While one gloved hand tightens a drill chuck, the other holds its body still through this sleeve, against 8 N m. From the body's tail face forward, the body offers 64 teeth of module 0.3 (19.8 mm over the crests) up to 7 mm, a 20 mm land from 13.1 to 14.1 mm, a 19 mm groove from there to 15.3 mm, and then a 22 mm shoulder. Three 7 mm jaws slide back into the sleeve at 15°, on lines that meet the axis at 71 mm, until their ends are 8 mm from the tail face and 19.2 mm from the axis; the turning sleeve in front begins at 24 mm and has a tongue, 40.8 mm across, reaching back to 22 mm. The outside may be 45 mm across, chips and oil are about, and 100,000 a year are wanted.

With teeth, flutes and catches in one piece, this is a moulding, in PA6-GF30, drawn straight along the axis. The jaws set its size: their tails reach 19.2 mm from the axis, so a 2 mm wall outside them leads to about 43 mm across. The hub inside tapers to clear them.

Torque goes through the body's teeth. The hub is only 0.015 mm tight on each flank, to take up shake, and its groove floors are round and stand clear of the steel. A plain bore with 0.1 mm of play on the land steadies the far end.

Two arms, about 3.6 mm wide and slit out of the hub, have barbs that catch the land by 0.35 mm. A blade of the mould must reach the backs of the barbs, and its channel takes 16 of the 64 teeth. The other 48 carry 17 N each. The slits beside the arms widen toward the front, where their core leaves. Each ends in a round 1.68 mm across, the slit's own width there; a 2 mm round would trap the core by 0.15 mm a side. A recess at the rim laps over the tongue against chips, and the flutes run out through the back.

The part in CadQuery (millimetres):

```python
"""Rear sleeve."""

import math
import cadquery as cq

SERRATIONS, MODULE = 64, 0.3
SERRATION_END_Z = 7
LAND_D = 20
CATCH_Z = 14.1
SHOULDER_D = 22
SHOULDER_Z = 15.3
SERRATION_D = MODULE * (SERRATIONS + 2)
SLEEVE_D, SEAM_Z, SEAM_GAP, DRAFT = 43.5, 23.8, 0.4, 1
BOSS_D, BOSS_TOP_D, BOSS_Z, BACK_Z, BACK_CHAMFER = 28, 27.4, 2, 3.3, 0.7
DOME_R = 26
FLUTES, FLUTE_WIDTHS, FLUTE_DEPTH, FLUTE_SLOPE, FLUTE_FLARE = 24, (2.7, 0.7), 0.45, 1.5, 30
REAR_BAND = 3.5
REAR_WALL = 2
INNER_FILLET = 1
HUB_D, HUB_FIT, HUB_PLAY = 24, 0.015, 0.1  # the fit on each flank only takes up the shake; the play is on the land
HUB_ROOT_R, HUB_ROOT_GAP, HUB_DRAFT = 0.2, 0.06, 0.6  # the round floors of the hub's grooves clear the steel's crests
ARM_W, SLIT_W, SLIT_Z = 3.4, 2, 5.4  # two snap arms, slit out of the hub and clear of its weld line
BARB_D, BARB_L, BARB_LEAD, CHANNEL_R = 19.3, 1, 30, 0.5  # their barbs catch in front of the land, and are moulded through channels
LIP_D, LIP_L, LIP_PLAY = 40.8, 2, 0.35  # the sleeves lap under the seam to keep chips out
LEAN, HUB_LEAN = math.tan(math.radians(DRAFT)), math.tan(math.radians(HUB_DRAFT))


def serration():
    """Section of the body's serrated tail."""
    tip, root, step = SERRATION_D / 2, SERRATION_D / 2 - 2.25 * MODULE, 2 * math.pi / SERRATIONS
    tooth = [(root, -3 / 8), (tip, -1 / 8), (tip, 1 / 8), (root, 3 / 8)]
    return [(r * math.cos((k + part) * step), r * math.sin((k + part) * step)) for k in range(SERRATIONS) for r, part in tooth]


def sleeve_r(z):
    """Outer radius of the sleeves, drafted away from the seam."""
    return SLEEVE_D / 2 - abs(z - SEAM_Z) * LEAN


def flutes(z, way):
    """Wide and narrow flutes in turn, with round ends at z; they run out toward the nose (way 1) or the tail (-1)."""
    sin, cos = math.sin(math.radians(FLUTE_SLOPE)), math.cos(math.radians(FLUTE_SLOPE))
    floor = cq.Plane(origin=(sleeve_r(z) - FLUTE_DEPTH, 0, z), xDir=(-sin, 0, way * cos), normal=(cos, 0, way * sin))
    height = 2 * FLUTE_DEPTH
    flare = 2 * height * math.tan(math.radians(FLUTE_FLARE))
    cuts = []
    for k, width in enumerate(FLUTE_WIDTHS):
        flute = (
            cq.Workplane(floor)
            .center(DOME_R / 2, 0)
            .slot2D(DOME_R, width)
            .workplane(offset=height)
            .slot2D(DOME_R + flare, width + flare)
            .loft()
        )
        cuts += [flute.rotate((0, 0, 0), (0, 0, 1), (n + k / 2) * 360 / FLUTES).val() for n in range(FLUTES)]
    return cq.Workplane().newObject(cuts)


def channel_section(grow):
    """Section of the barb channel, grown by its draft."""
    return (
        cq.Sketch()
        .circle((LAND_D + HUB_PLAY) / 2 + grow)
        .rect(ARM_W + 2 * SLIT_W + 2 * grow, HUB_D, mode="i")
        .vertices()
        .fillet(CHANNEL_R + grow)
        .reset()
    )


def barb_channel():
    """Room for the blade of the mould that reaches through the hub to the backs of both barbs."""
    depth = SHOULDER_Z - BARB_L - BOSS_Z
    return (
        cq.Workplane("XY", origin=(0, 0, BOSS_Z))
        .placeSketch(channel_section(depth * HUB_LEAN), channel_section(0).moved(cq.Location(cq.Vector(0, 0, depth))))
        .loft()
    )


rim, floor, lap = SEAM_Z - SEAM_GAP / 2, BACK_Z + REAR_WALL, LIP_D / 2 + LIP_PLAY
step, bore, barb = rim - LIP_L, (LAND_D + HUB_PLAY) / 2 + (SHOULDER_Z - CATCH_Z) * HUB_LEAN, BARB_D / 2

shoulder = cq.Workplane("XY", origin=(0, 0, SHOULDER_Z))
barbs = (
    shoulder.rect(ARM_W + SLIT_W, SHOULDER_D)
    .extrude(-BARB_L)
    .intersect(cq.Workplane("XY", origin=(0, 0, SHOULDER_Z)).circle((bore + SHOULDER_D / 2) / 2).extrude(-BARB_L))
    .faces(">Z")
    .workplane(origin=(0, 0, SHOULDER_Z))
    .cskHole(2 * barb, 2 * bore, 2 * BARB_LEAD)
)

slit_foot = SLIT_W / 2 - SHOULDER_Z * HUB_LEAN  # also the radius of the slit's round end, so that the core can leave
slit = (
    cq.Workplane("XZ", origin=(0, 0, SLIT_Z + slit_foot))
    .polyline([(slit_foot, 0), (SLIT_W / 2, SHOULDER_Z), (-SLIT_W / 2, SHOULDER_Z), (-slit_foot, 0)])
    .threePointArc((0, -slit_foot), (slit_foot, 0))
    .close()
    .extrude(BOSS_D / 2, both=True)
)

profile = [
    (0, BOSS_Z), (BOSS_TOP_D / 2, BOSS_Z), (BOSS_D / 2, BACK_Z), (sleeve_r(BACK_Z) - BACK_CHAMFER, BACK_Z),
    (sleeve_r(BACK_Z + BACK_CHAMFER), BACK_Z + BACK_CHAMFER), (sleeve_r(rim), rim), (lap + LIP_L * LEAN, rim), (lap, step),
    (sleeve_r(step) - REAR_WALL, step), (sleeve_r(floor) - REAR_WALL, floor), (HUB_D / 2, floor),
    (SHOULDER_D / 2, SHOULDER_Z), (bore, SHOULDER_Z), (bore - (SHOULDER_Z - SERRATION_END_Z) * HUB_LEAN, SERRATION_END_Z), (0, SERRATION_END_Z),
]
section = (
    cq.Sketch()
    .polygon(profile + profile[:1])
    .vertices(cq.selectors.BoxSelector((0, floor - 0.01, -1), (SLEEVE_D, floor + 0.01, 1)))
    .fillet(INNER_FILLET)
    .reset()
)

grooves = (
    cq.Workplane("XY")
    .polyline(serration())
    .close()
    .offset2D(-HUB_FIT, "intersection")
    .extrude(SHOULDER_Z)
    .union(cq.Workplane("XY").circle(SERRATION_D / 2 - 2 * MODULE).extrude(SHOULDER_Z))  # the tips clear the steel's roots
    .union(
        cq.Workplane("XY")
        .polarArray(SERRATION_D / 2 + HUB_ROOT_GAP - HUB_ROOT_R, 0, 360, SERRATIONS)
        .circle(HUB_ROOT_R)
        .extrude(SHOULDER_Z)
    )
)

sleeve = (
    cq.Workplane("XZ")
    .placeSketch(section)
    .revolve(360, (0, 0, 0), (0, 1, 0))
    .cut(grooves)
    .cut(barb_channel())
    .union(barbs)
    .cut(slit.translate((-(ARM_W + SLIT_W) / 2, 0, 0)))
    .cut(slit.translate(((ARM_W + SLIT_W) / 2, 0, 0)))
    .cut(flutes(SEAM_Z - REAR_BAND, -1))
)

result = sleeve
```
